A sheet-metal hood on the base of a welding positioner needs a foot that joins its walls to the deck; ten are needed a year. Measured from the middle of the hood, with y to the rear, the stainless walls are 2 mm thick and 340 x 300 mm outside, while the deck below is 370 mm wide, begins at y = -8 and has M4 threads at x = ±180, y = 15, 105 and 195. The hood weighs about 10 kg with its fittings, stands in spatter, and must lift off over a 216 x 40 mm resistor centred at y = 20; a pedestal wall stands at y = 292.

The foot must reach threads outside the walls and leave the middle open. A flat frame does both, so I laser-cut it from 2 mm 304, which welds to the walls as like to like.

The opening is 324 x 284 mm. That leaves a ledge under the walls for the weld, and the resistor passes with room to spare. Outside the walls the strip is 20 mm wide, which puts the side screws 10 mm from the wall, and their 7.6 mm heads clear it.

The rear pair of threads lies 45 mm behind the back wall, so the rear strip is 67 mm wide. The left strip starts at y = -50, a little ahead of the deck's edge. The right and front strips run along the whole wall, with more 4.5 mm holes at 45 mm pitch. Edges are broken by 0.3 mm, as hands lift the hood here.

CAD program (build123d, mm):

```python
"""Hood rim."""

from build123d import *

BREAK = 0.3  # on cut edges; plates and covers too large for the tumbler are dressed to it by hand
CLEAR = {3: 3.4, 4: 4.5, 5: 5.5, 6: 6.6, 8: 9, 10: 11, 12: 13.5, 16: 17.5}
HOOD_W = 340
HOOD_L = 300
HOOD_FRONT = -432
HOOD_T = 2
HOOD_Y = HOOD_FRONT + HOOD_L / 2
RIM, RIM_REAR, RIM_PITCH, RIM_NOTCH = 20, 67, 45, 100
RIM_X = (HOOD_W + RIM) / 2
RIM_HOLE_Y = [HOOD_FRONT + 30 + k * RIM_PITCH for k in range(8)]
HOOD_SCREWS = [(s * RIM_X, y) for s in (-1, 1) for y in RIM_HOLE_Y[3::2]]
HIGH = (Align.CENTER, Align.CENTER, Align.MAX)


def holes(places, d, depth):
    with Locations(*places):
        Cylinder(d / 2, depth, align=HIGH, mode=Mode.SUBTRACT)


def break_cut_edges(sheet, t, edge):
    """Chamfers both sides of the cut rims of a sheet of thickness t; with edge 0 it stays as cut."""
    rims = [face for face in sheet.faces() if any(abs(e.length - t) < 0.01 for e in face.edges())]
    if edge:
        chamfer([e for face in rims for e in face.edges() if abs(e.length - t) > 0.01], edge)


edge = BREAK

with BuildPart() as rim:
    with BuildSketch():
        with Locations((0, (RIM_REAR - RIM) / 2)):
            RectangleRounded(HOOD_W + 2 * RIM, HOOD_L + RIM + RIM_REAR, 6)
        RectangleRounded(HOOD_W - 16, HOOD_L - 16, 6, mode=Mode.SUBTRACT)
        with Locations((-HOOD_W / 2, RIM_NOTCH - HOOD_L / 2)):  # the left strip begins further back
            Rectangle(2 * RIM, 2 * RIM_NOTCH, align=Align.MAX, mode=Mode.SUBTRACT)
    extrude(amount=HOOD_T)
    holes([(RIM_X, y - HOOD_Y, HOOD_T) for y in RIM_HOLE_Y] + [(x, y - HOOD_Y, HOOD_T) for x, y in HOOD_SCREWS if x < 0], CLEAR[4], HOOD_T)
    holes([(k * RIM_PITCH, -(HOOD_L + RIM) / 2, HOOD_T) for k in range(-3, 4)], CLEAR[4], HOOD_T)
    break_cut_edges(rim, HOOD_T, edge)

result = rim.part
```
